A slim slot in a prosthetic forearm glows from LEDs inside. This part closes the slot from behind and spreads their light.

- Slot corners on its flat facet, in mm: (4, -8), (24.5, -5.5), (45, -2.3), (45, -3.6), (24.5, -8.5), (6, -10.5).
- Behind the slot lies a flat land, 2.3 mm under the skin and 1.15 mm wide all round.
- The board with three blue LEDs faces it, 7.5 mm under the skin; leave the LEDs room. It is 26 mm long and ends about 14 mm short of the slot's narrow end.
- The LEDs should not show as separate dots.
- There is no mechanical load, and it must stay put when the arm is knocked.
- Sixty a year.

Frosted acrylic scatters the light of the LEDs, and a laser cuts this slanted outline from sheet without a tool.

The outline is the slot grown by 1 mm all round. That gives a ledge to bond on the 1.15 mm land and leaves 0.15 mm of play for the print. Growing it also rounds the corners to 1 mm, which suits a brittle sheet. At 1.5 mm thick, the back lies 3.8 mm under the skin, so 3.7 mm remains to the board for the LEDs and for their light to spread. That is too little for three LEDs: spread evenly over the 26 mm board they stand about 9 mm apart, and with a height of 0.7 mm only 3 mm from the plate, which gets about a fifth as much light midway between them as right over them. They would show as dots, and the last 14 mm of the slot would stay dim. So the board's designer is asked for one at the same depth with a row of fifteen LEDs, at most 3 mm apart, along the whole 41 mm of the slot. If one LED alone gives the plate 1 right over it, the row gives 1 + 2 × 0.25 + 2 × 0.04 = 1.58 over an LED and 2 × 0.64 + 2 × 0.09 = 1.46 midway, which is over nine tenths as much, so the slot glows as one line. At 2 mA each, the fifteen draw no more than three at 10 mA. Near the narrow end the shell is hollow only behind the land's outline, so there the new board must be no wider than the plate, about 3 mm; the plate suits it as it is. The model below holds only the plate. The plate stays flat, because land and facet are flat.

The part in build123d (millimetres):

```python
"""Narrow diffuser. X and Y are those of the slot's facet; Z = 0 is the plate's back, 3.8 mm under the skin, and Z points out toward the land."""

from build123d import *

LIGHT_SLOTS = [[(3.7, -4), (48, -4), (44, -8), (3, -26.3)], [(4, -8), (24.5, -5.5), (45, -2.3), (45, -3.6), (24.5, -8.5), (6, -10.5)]]  # on their facets
DIFFUSER_T = 1.5


def outline(points, radius=0, grow=0):
    with BuildSketch(mode=Mode.PRIVATE) as shape:
        with BuildLine():
            Polyline(*points, close=True)
        make_face()
        if shape.faces()[0].normal_at().Z < 0:
            add(-shape.faces()[0], mode=Mode.REPLACE)
        if radius:
            fillet(shape.vertices(), radius)
        if grow:
            offset(amount=grow)
    return shape.sketch_local


slot = 1

with BuildPart() as diffuser:
    extrude(outline(LIGHT_SLOTS[slot], grow=1), amount=DIFFUSER_T)

result = diffuser.part
```
